Behind a small robot motor sit a brake and an encoder. They need a cover that also holds the motor's two sockets and steadies a passing cable bundle.

Datum: motor axis and the brake's rear face.

- The brake is 49.5 mm across. Two M2.5 threads lie on a 39.5 mm circle, square to the sockets, each in a pocket 6.2 mm wide and 1.5 deep.
- The spinning encoder ends 13 mm behind the datum.
- An earth screw with a 4.5 mm head sits 22.5 mm from the axis, 30° anticlockwise from the power socket as seen from behind, on the side away from the bundle.
- Sockets 16.5 mm off the axis, on opposite sides: 7 x 13 mm for power and 7 x 10 mm for the encoder. They snap into a 2 mm wall and arrive with their leads fitted.
- The bundle, 8 mm thick, runs parallel to the axis, 19.25 mm off it and square to the sockets. A 3.6 mm tie holds it 33 mm behind the datum.
- The cables twist with the joint and must not pull the plugs.
- Ten a year.

Slits, pegs and a long finger in one small cup would need a costly mould, so at ten a year I print it in PA12 powder.

The cup is 16 mm deep with a 2 mm floor, which leaves 1 mm behind the encoder. Two 6 mm pegs enter the brake's pockets and centre it, and the M2.5 screws run through them. A notch in the rim clears the earth screw.

Each socket window has a slit out through the rim. The leads go in sideways through it and the wired sockets snap in after them, so no lead has to be threaded.

The finger takes the cables' pull before it reaches the plugs. It is 8 mm wide and 3 mm thick, and its face touches the bundle. It stands 19 mm out of the floor, just past the tie, and a 2 mm lip beyond that keeps the tie from slipping off. It lies nearer the axis than the screw beside it, so a key reaches that screw until the cables are tied.

CAD program (FreeCAD, mm):

```python
"""Encoder cover of the motor that bends a robot's wrist, with a finger to which the wrist's cables are tied.

z is the motor axis. The brake's rear face lies at z = -41, and the cover stands behind it, toward -z.
"""

import FreeCAD as App
import Part
from FreeCAD import Vector

CLEAR = {2.5: 2.9, 3: 3.4, 4: 4.5, 5: 5.5, 6: 6.6, 8: 9, 10: 11, 12: 13.5}  # ISO 273 medium
HEAD = {2.5: 4.5, 3: 5.5, 4: 7, 5: 8.5, 6: 10, 8: 13, 10: 16, 12: 18}  # ISO 4762

COVER_H, COVER_FLOOR, COVER_PILOT_D, COVER_PILOT = 16, 2, 6, 1.5
SOCKET_T = 7
SOCKET_PITCH = 3
POWER_COLUMNS = 4
SIGNAL_COLUMNS = 3

# The small drive's sizes, and the stations along its axis. z runs toward the output.
od, back, plate, brake = 49.5, -24.5, 5.5, 11
pcd, m, earth, lead = 45, 2.5, 30, 16.5
plate_back = back - plate
brake_back = plate_back - brake
cover_back = brake_back - COVER_H

WRIST_BUNDLE = 8
BUNDLE_OUT = 17
TIE_W = 3.6
TIE_T = 1.2
SADDLE_T = 3


def circle(z, pcd, count, start=0):
    """Places on a pitch circle, each with its z toward -z and its x away from the axis."""
    flip = App.Placement(Vector(0, 0, z), App.Rotation(Vector(1, 0, 0), 180))
    out = App.Placement(Vector(pcd / 2, 0, 0), App.Rotation())
    return [flip * App.Placement(Vector(), App.Rotation(Vector(0, 0, 1), start + 360 * k / count)) * out for k in range(count)]


def put(shape, place):
    return shape.transformed(place.toMatrix())


def block(x, y, z):
    """A box between two values of each coordinate."""
    return Part.makeBox(x[1] - x[0], y[1] - y[0], z[1] - z[0], Vector(x[0], y[0], z[0]))


def earth_spot(z):
    """Of the motor's earth screw, which passes brake and end plate and bites in the housing."""
    return circle(z, pcd, 1, earth)


def cover_spots(z):
    return circle(z, od - 10, 2, 90)


def socket_places():
    """Of the power socket and the encoder's, with z out of the cover's back and x toward its rim."""
    return circle(cover_back, 2 * lead, 2)


def socket_width(columns):
    return columns * SOCKET_PITCH + 1


def socket_windows(places, slit_deep):
    """For the power socket and the encoder's. Each has a slit toward +x, so that the leads need no threading."""
    windows = []
    for place, columns in zip(places, (POWER_COLUMNS, SIGNAL_COLUMNS)):
        t, w = (SOCKET_T + 0.3) / 2, (socket_width(columns) + 0.3) / 2
        slit = (socket_width(columns) - 5) / 2
        windows.append(put(block((-t, t), (-w, w), (-COVER_FLOOR, 0)), place))
        windows.append(put(block((0, 20), (-slit, slit), (-slit_deep, 0)), place))
    return windows


def screw_boss():
    """Round toward the axis, with a web to the wall."""
    arc = Part.Arc(Vector(0, 4.2, 0), Vector(-4.2, 0, 0), Vector(0, -4.2, 0)).toShape()
    web = Part.makePolygon([Vector(0, -4.2, 0), Vector(3.5, -4.2, 0), Vector(3.5, 4.2, 0), Vector(0, 4.2, 0)])
    return Part.Face(Part.Wire([arc] + web.Edges)).extrude(Vector(0, 0, COVER_H - 1))


def encoder_cover():
    """Carries the sockets."""
    cup = Part.makeCylinder(od / 2, COVER_H, Vector(0, 0, cover_back))
    rim = [e for e in cup.Edges if e.BoundBox.ZMax < cover_back + 0.1]
    cup = cup.makeFillet(1.5, rim)
    cup = cup.cut(Part.makeCylinder(od / 2 - 2, COVER_H - COVER_FLOOR, Vector(0, 0, cover_back + COVER_FLOOR)))

    bosses = []
    for place in cover_spots(brake_back):
        bosses.append(put(screw_boss(), place))
        pilot = Part.makeCylinder(COVER_PILOT_D / 2, COVER_PILOT - 0.2, Vector(0, 0, 0.2 - COVER_PILOT))  # locates the cover in the brake
        bosses.append(put(pilot, place))
    cover = cup.multiFuse(bosses).removeSplitter()

    width = HEAD[m] + 1.5
    for place in earth_spot(brake_back):
        cover = cover.cut(put(block((-5, 5), (-width / 2, width / 2), (0, m + 2)), place))  # notch over the earth screw

    for window in socket_windows(socket_places(), COVER_H):
        cover = cover.cut(window)

    for place in cover_spots(cover_back):
        depth, head = COVER_H + COVER_PILOT, COVER_H - 4
        cover = cover.cut(put(Part.makeCylinder(CLEAR[2.5] / 2, depth, Vector(0, 0, -depth)), place))
        cover = cover.cut(put(Part.makeCylinder(5.2 / 2, head, Vector(0, 0, -head)), place))
    return cover.removeSplitter()


FINGER_TIE = Vector(0, od / 2 - 5.5, cover_back - BUNDLE_OUT)

r, face, tip = WRIST_BUNDLE / 2, FINGER_TIE.y - WRIST_BUNDLE / 2, FINGER_TIE.z - TIE_W / 2 - 0.4
finger = block((-r, r), (face - SADDLE_T, face), (tip, cover_back))
lip = block((-r, r), (face - SADDLE_T - TIE_T - 1, face), (tip - 2, tip))

result = encoder_cover().multiFuse([finger, lip]).removeSplitter()
Part.show(result)
```
